A welded platform frame has a round opening 1,540 mm across, for cables and people. Its rim needs closing between the top and bottom skins, which are 195.3 mm apart and cut to the same diameter. Nothing may stand into the opening.

Upright ribs butt against the outside of this rim and are welded to it. The cabin's mounting ring sits just above, on a 1,610 mm bolt circle, and presses down with up to 59 kN when the platform accelerates upward. The shop wants pieces one person can handle. Ten frames are built a year; say how many pieces make up a rim.

Three equal pieces make up the rim, so 30 a year. Each is a strip of S355, laser cut and rolled to 770 mm inside radius. It is about 1.62 m long and weighs about 16 kg, where a full hoop would be 4.9 m of strip.

Strength does not set the thickness. Even if the rim took all 59 kN alone, it would see 59,000 / (π x 1,546 x 6.35) = 1.9 MPa. The 6.35 mm plate gives the ribs and skins something solid to weld to and keeps its radius after rolling.

The height is the full 195.3 mm between the skins, with plain edges. Each arc is 120 degrees less a 0.05 mm seam, so three of them close the circle with the ends almost touching, ready for a butt weld.

The part in CadQuery (millimetres):

```python
"""Inner wall."""

import math
import cadquery as cq

SKIN = 6.35
FRAME_H = 208
OPENING_R = 770
SEAM = 0.05
WEB_H = FRAME_H - 2 * SKIN

INNER_ARC = 120 - math.degrees(SEAM / OPENING_R)

wall = (
    cq.Workplane("XZ")
    .moveTo(OPENING_R, 0)
    .rect(SKIN, WEB_H, centered=False)
    .revolve(INNER_ARC, (0, 0, 0), (0, 1, 0))
)

result = wall
```
